Two of these, one above the other, hold a small part in a parallel gripper; 600 are needed a year. Each is screwed to a sliding jaw.

Distances are from the jaw's front face, and outward from the gripper's mid-plane, with the jaws shut:

- Jaw's tang: 14 mm wide, 7 mm long, outer face at 5.8 mm. Its front corners, and the corners where it joins the jaw, have a 2.6 mm radius. Two M3 threads in it, 7.8 mm apart, 3.5 mm ahead.
- Jaw: 24.6 mm wide, 11.2 mm high.
- Grip centre: 27.6 mm ahead.
- Parts held: 6 to 9 mm thick, up to 0.3 kg. Each jaw opens by 2.5 mm.
- With no part, the two fingers must meet and end the closing stroke.
- Up to 188 N at the grip centre.
- Edges of metal parts rub on the tips.

To hold 6 mm parts the tips must stand apart when the roots touch. A step 2.7 mm deep in each leaves 5.4 mm between them, and 10.4 mm with the jaws open. The step is 6 mm long, with a 1.5 mm relief in its corner so that a part's edge seats fully.

The root is as wide as the jaw, 24.6 mm, and 10 mm thick. A pocket fits over the tang with 0.05 mm of play, so the tang locates the finger and the screws only clamp. They take 188 × 27.6 / 3.5 / 2 = 740 N each.

From the root an 8.4 mm neck runs forward, blended with a 3.2 mm radius. There the load gives only 188 × 15 / 140 = 20 MPa, so wear decides the material. C45 can be hardened at the tip. It is milled from flat bar and nickel plated.

The model, in CadQuery:

```python
"""Finger. z = 0 lies 29.4 mm behind the jaw's front face, and z points to the tip; y is the distance outward from the mid-plane."""

import cadquery as cq

CLEARANCE = {3: 3.4, 4: 4.5}
JAW_W = 24.6
JAW_Z = 19.3
JAW_END = 29.4
JAW_IN = 0.1
TANG_W, TANG_T, TANG_END, TANG_R, TANG_PLAY = 14, 5.7, 36.4, 2.6, 0.05
FINGER_W, FINGER_T, FINGER_SHOULDER, FINGER_CORNER = 24.6, 10, 42, 3.2
NECK_W, NECK_R, FINGER_END, TIP_EDGE = 8.4, 3.2, 60, 0.9
TIP_L, TIP_STEP, TIP_RELIEF_D = 6, 2.7, 1.5
FINGER_SCREW_X, FINGER_SCREW_Z = 3.9, 32.9
SIDES = (-1, 1)


def jaw(height, play=0):
    """The jaw's block with its tang; with play, the pocket that the tang needs in the finger."""
    tang_end = TANG_END + play
    return (
        cq.Workplane("XZ")
        .moveTo(0, (JAW_Z + JAW_END) / 2)
        .rect(JAW_W + 2 * play, JAW_END - JAW_Z)
        .extrude(-height)
        .moveTo(0, (JAW_Z + tang_end) / 2)
        .rect(TANG_W + 2 * play, tang_end - JAW_Z)
        .extrude(-height)
        .edges("|Y")
        .edges(cq.selectors.BoxSelector((-TANG_W / 2 - 1, -1, JAW_END - 1), (TANG_W / 2 + 1, height + 1, tang_end + 1)))
        .fillet(TANG_R)
    )


TANG_TOP = JAW_IN + TANG_T
FINGER_SCREWS = [(side * FINGER_SCREW_X, FINGER_SCREW_Z) for side in SIDES]

finger = (
    cq.Workplane("XZ")
    .moveTo(0, (JAW_END + FINGER_SHOULDER) / 2)
    .rect(FINGER_W, FINGER_SHOULDER - JAW_END)
    .extrude(-FINGER_T)
    .faces(">Z")
    .edges("|Y")
    .chamfer(FINGER_CORNER)
)
neck = (
    cq.Workplane("XZ")
    .moveTo(0, (JAW_END + FINGER_END) / 2)
    .rect(NECK_W, FINGER_END - JAW_END)
    .extrude(-FINGER_T)
)
finger = (
    finger.union(neck)
    .edges("|Y")
    .edges(cq.selectors.BoxSelector((-NECK_W / 2 - 1, -1, FINGER_SHOULDER - 1), (NECK_W / 2 + 1, FINGER_T + 1, FINGER_SHOULDER + 1)))
    .fillet(NECK_R)
)
finger = finger.faces(">Z").edges(">Y").chamfer(TIP_EDGE)

finger = finger.cut(jaw(TANG_TOP, TANG_PLAY))  # pocket for the jaw's tang

# gripping step with a relief in its corner
step = cq.Workplane("XY", origin=(0, 0, FINGER_END - TIP_L)).box(NECK_W, TIP_STEP, TIP_L, centered=(True, False, False))
relief = (
    cq.Workplane("YZ", origin=(0, TIP_STEP, FINGER_END - TIP_L))
    .circle(TIP_RELIEF_D / 2)
    .extrude(NECK_W / 2, both=True)
)
finger = finger.cut(step).cut(relief)

screws = cq.Workplane("XZ").pushPoints(FINGER_SCREWS).circle(CLEARANCE[3] / 2).extrude(-FINGER_T)
result = finger.cut(screws)
```
